The forearm of a robot is an aluminium tube, 65 mm outside with a 2.5 mm wall. It rests in two half-round saddles 105 mm apart, and this part closes one of them from above. Take the tube's axis as datum. The saddle is 90 mm wide and 30 mm long, its top face lies 0.5 mm below the axis, and it has M6 threads at 38.5 mm on either side. Plates stand against the saddle's flanks at ±45 mm, and at the rear saddle one of them rises past this part. A full load at the claw lifts the tube out of the rear saddle with 2.2 kN. A shot from the arm's disruptor pushes the tube lengthwise with 2.3 kN and twists it with 160 N·m, shared by both clamps. Fifty are needed a year.

The cap must hold the tube by friction, since nothing else stops it sliding or turning. It is milled from 30 mm 6061 plate, which matches the saddle's length and does not mark an aluminium tube.

Its lower face stops 0.5 mm above the axis. That leaves a 1 mm gap to the saddle, so the screws squeeze the tube and not the joint. At 6 kN a screw, the tube is pressed with 12 kN from above and below. With a friction of 0.15 that holds 3.6 kN lengthwise, or 117 N·m, at each clamp. A shot asks for both at once: its twist is 4.9 kN at the tube's surface, which with 2.3 kN lengthwise makes 5.4 kN. The pair holds 7.2 kN and therefore covers it.

The ears reach 25 mm above the axis, with 6.6 mm holes at ±38.5 mm. Between them the arch rises to 40 mm, 7.5 mm over the tube, and its sloping shoulders keep about 6 mm. The lift of 2.2 kN adds only 1.1 kN a screw.

The cap is 89 mm wide, so each flank stands 0.5 mm inside the saddle's. At the saddle's full 90 mm it would have no clearance to the plate that rises past it at the rear saddle: a cap slightly too wide or off centre would bind on that plate or hold it off the saddle. Flanks at ±44.5 mm still leave 2.7 mm outside the screw holes.

The part in build123d (millimetres):

```python
"""Elbow cap. The tube's axis is the z axis, and y points up."""

from build123d import *

Y = Vector(0, 1, 0)
Z = Vector(0, 0, 1)
SIDES = (-1, 1)
CLEAR = {3: 3.4, 4: 4.5, 5: 5.5, 6: 6.6, 8: 9, 10: 11}
OUTER_D = 65
CAP_X = 44.5  # clear of the plate that stands at 45 and rises past the rear cap
SADDLE_T = 30
CAP_SCREW_X = 38.5
CAP_EAR = 25


def aim(at, way=Z, across=None):
    """A place whose z points along way."""
    return Plane(origin=at, z_dir=way, x_dir=across).location


def boss(d, length, at=(0, 0, 0), way=Z, mode=Mode.ADD):
    with Locations(aim(at, way)):
        Cylinder(d / 2, length, align=(Align.CENTER, Align.CENTER, Align.MIN), mode=mode)


def hole(d, depth, at=(0, 0, 0), way=Z):
    boss(d, depth, at, way, Mode.SUBTRACT)


def holes(d, *points):
    """Through holes along z."""
    with Locations(*points):
        Cylinder(d / 2, 400, mode=Mode.SUBTRACT)


def outline(*corners):
    """A polygon; a corner's third number is its radius."""
    with BuildSketch() as sketch:
        with BuildLine():
            Polyline(*[c[:2] for c in corners], close=True)
        make_face()
        for corner in corners:
            if len(corner) > 2:
                fillet(sketch.vertices().sort_by_distance((*corner[:2], 0))[0], corner[2])
    face = sketch.face()
    return face if face.normal_at().Z > 0 else -face


with BuildPart() as cap:
    extrude(outline((-CAP_X, 0.5), (CAP_X, 0.5), (CAP_X, CAP_EAR), (29, CAP_EAR, 7), (16, 40, 14), (-16, 40, 14), (-29, CAP_EAR, 7), (-CAP_X, CAP_EAR)), SADDLE_T / 2, both=True)
    holes(OUTER_D, (0, 0))
    for s in SIDES:
        hole(CLEAR[6], CAP_EAR, (s * CAP_SCREW_X, 0, 0), Y)

result = cap.part
```
